Fixed hoop over a robot's battery, which is pushed up against it from below.

- Datum: the base plate's top face, at the pack's centre; x across, y rearward.
- The pack is 140 (x) × 126 (y) mm and 2.7 kg. Its top lies 52 mm above the plate.
- A foam pad, 68 × 56 × 10 mm, goes between the two and should be squeezed by about 3 mm.
- The pack's lead socket, 16 × 8 mm, stands on top at (50,40) and must stay free.
- M4 threads in the plate at (±18,±76).
- Two clips hold the wheel motors' 6 mm cables on top of this part. Their M4 screws are at (±27,−34), with no access from below once the pack is in.
- A bump may throw the pack upward with its own weight, 26 N.
- 200 a year.

The load is small, so what matters is the height over the pack. A hat section from 2 mm 5052 sheet, laser-cut and bent, sets it in one piece. Its underside is 58.8 above the plate, which leaves 6.8 for the 10 mm pad and squeezes it by 3.2.

The strap is 72 wide. That covers the 68 pad and ends at x = 36, 6 mm short of the lead's socket. The walls are 128 apart inside, to pass the 126 pack.

Each flange takes two M4 screws in 4.5 mm holes. For the cable clips I put two 5.4 mm holes in the top, for self-clinching M4 nuts: nobody can hold a loose nut there with the battery fitted, and 2 mm of sheet is too thin for an M4 thread. They are drilled after bending.

The model, in OpenSCAD:

```openscad
// Battery strap, drawn upside down: the origin is the middle of its top face, 60.8 above the plate; x runs rearward, y across and z down.

$fn = 96;
eps = 1;

CLIP_HX = 11;  // from the cable's axis to the screw
BATTERY = [140, 126, 100];
CLINCH_HOLE = 5.4;
PLATE_T = 5;
TRAY_T = 2;
CHASSIS_Z = 70;
CHASSIS_TOP = CHASSIS_Z + PLATE_T;
CLEAR = 4.5;  // M4, ISO 273, medium
DECK_GROMMET_Y = -45;
TRAY_Z = 25;
TRAY_L = 128;
TRAY_ENDS = 84;
TRAY_SCREW_Y = 76;
STRAP_W = 72;
STRAP_SCREW_X = 18;
PAD = [68, 56, 10];
PAD_SQUEEZE = 3.2;
CLIP_X = 27;  // clips for the wheels' cables, on the strap
BATTERY_Z = TRAY_Z + TRAY_T;
BATTERY_TOP = BATTERY_Z + BATTERY[2];
STRAP_TOP = BATTERY_TOP + PAD[2] - PAD_SQUEEZE + TRAY_T;
STRAP_DEEP = STRAP_TOP - TRAY_T - CHASSIS_TOP;
CLIP_SCREW_Y = DECK_GROMMET_Y + CLIP_HX;
CORNER_R = 4;
BEND_R = 1.5 * TRAY_T;  // at the middle of the sheet

// Area bounded by the sheet's middle line, which runs on past the strap's ends.
module hat(deep) {
    wall = (TRAY_L + TRAY_T) / 2;
    low = TRAY_T / 2;
    far = TRAY_ENDS + 20;
    offset(r = BEND_R) offset(r = -2 * BEND_R) offset(delta = BEND_R)
        polygon([
            [-far, deep + low], [-wall, deep + low], [-wall, low],
            [wall, low], [wall, deep + low], [far, deep + low],
            [far, deep + 20], [-far, deep + 20]
        ]);
}

// Sheet of one width, bent along the middle line in X and Z with an inside radius of one thickness.
module strip(deep, thickness, width) {
    intersection() {
        rotate([90, 0, 0])
            linear_extrude(width + 2 * eps, center = true)
                difference() {
                    offset(delta = thickness / 2) hat(deep);
                    offset(delta = -thickness / 2) hat(deep);
                }
        translate([0, 0, -eps])
            linear_extrude(deep + thickness + 2 * eps)
                offset(r = CORNER_R) offset(delta = -CORNER_R)
                    square([2 * TRAY_ENDS, width], center = true);
    }
}

difference() {
    strip(STRAP_DEEP, TRAY_T, STRAP_W);
    for (x = [-1, 1] * TRAY_SCREW_Y, y = [-1, 1] * STRAP_SCREW_X)
        translate([x, y, STRAP_DEEP])
            cylinder(d = CLEAR, h = 3 * TRAY_T, center = true);
    for (y = [-1, 1] * CLIP_X)
        translate([CLIP_SCREW_Y, y, 0])
            cylinder(d = CLINCH_HOLE, h = 3 * TRAY_T, center = true);
}
```
